- A 9.5 kg plug-in battery drops into a drone from above. This part guides one end of it, carries half its weight and holds the latch.
- Datum: the side beam's inner face at mid-height; x along the beam, y toward the battery, z up.
- The beam reaches to z = 32 and has M4 threads at x = 0, z = ±25.
- Battery: end face at y = 14.5. Its rib is 25.4 mm wide, with its face at y = 8.5, and narrows to 15.4 mm at the foot. Its head comes to rest at z = 66.
- Latch: a bought index plunger, M10 x 1, with a 5 mm pin. It must meet a hole in the rib at x = 0, z = 52.
- Load: at full thrust with an empty tank the battery presses down with 340 N, half of it here.
- Gloved hands, spray, dust.
- Quantity: 500 a year.

The battery's plug has to find its socket, so the groove is close: 26 mm for the 25.4 mm rib, 0.3 mm a side. That is hard to hit with 9.5 kg in the hands. I flare the groove's mouth by 3 mm on each side over the top 12 mm, which works together with the rib's narrow foot.

The guide ends at z = 66, and its top is the battery's seat. Even with the flare cut away, about 221 mm2 is left: 170 / 221 is under 1 MPa. Starting at z = -31, it is 97 mm long, with both screws on the beam.

The latch sits above the beam, where its knob can be reached. The plunger screws into the groove's 5 mm web, five threads, and has room for a lock nut behind. The channel is 36 x 14 mm, leaving 0.5 mm to the battery's end face.

It is extruded in 6063-T6 and sawn; the flare is milled, then the holes are drilled and tapped in a jig.

CAD program (CadQuery, mm):

```python
"""Latch guide. The origin is the brief's datum, but y points the other way: the battery lies toward -y."""

import cadquery as cq

CLEAR = {3: 3.4, 4: 4.5, 5: 5.5, 6: 6.6}
BOTH = (1, -1)
ARM_Z = 508
BATTERY_SEAT = 574
GUIDE_W = 36
GUIDE_DEPTH = 14
GROOVE_W = 26
GROOVE_DEPTH = 9
GUIDE_SCREW_Z = 25
GUIDE_FLARE = (3, 12)
LATCH_Z = 560
LATCH_D = 10

GUIDE_LOW = -31
BATTERY_GUIDE_TOP = BATTERY_SEAT - ARM_Z


def guide(top, groove_w=GROOVE_W, low=GUIDE_LOW):
    half, groove = GUIDE_W / 2, groove_w / 2
    body = (
        cq.Workplane("XY", origin=(0, 0, low))
        .polyline([
            (-half, 0), (-half, -GUIDE_DEPTH), (-groove, -GUIDE_DEPTH), (-groove, GROOVE_DEPTH - GUIDE_DEPTH),
            (groove, GROOVE_DEPTH - GUIDE_DEPTH), (groove, -GUIDE_DEPTH), (half, -GUIDE_DEPTH), (half, 0),
        ])
        .close()
        .extrude(top - low)
        .edges("|Z").edges("<Y").fillet(1.5)
        .edges("|Z").edges(">Y or >>Y[-2]").fillet(1)
    )
    screws = (
        cq.Workplane("XZ")
        .pushPoints([(0, s * GUIDE_SCREW_Z) for s in BOTH])
        .circle(CLEAR[4] / 2)
        .extrude(GUIDE_DEPTH - GROOVE_DEPTH + 1)
    )
    return body.cut(screws)


def make_battery_guide():
    """The mouth of its groove is flared."""
    wider, deep = GUIDE_FLARE
    top, bottom = GROOVE_W / 2 + wider, GROOVE_W / 2 - wider
    mouth = (
        cq.Workplane("XZ")
        .workplane(offset=GUIDE_DEPTH - GROOVE_DEPTH + 1)
        .polyline([
            (top, BATTERY_GUIDE_TOP), (bottom, BATTERY_GUIDE_TOP - 2 * deep),
            (-bottom, BATTERY_GUIDE_TOP - 2 * deep), (-top, BATTERY_GUIDE_TOP),
        ])
        .close()
        .extrude(GROOVE_DEPTH)
    )
    return guide(BATTERY_GUIDE_TOP).cut(mouth)


latch_hole = (
    cq.Workplane("XZ")
    .center(0, LATCH_Z - ARM_Z)
    .circle(LATCH_D / 2)
    .extrude(GUIDE_DEPTH - GROOVE_DEPTH + 1)
)

result = make_battery_guide().cut(latch_hole)
```
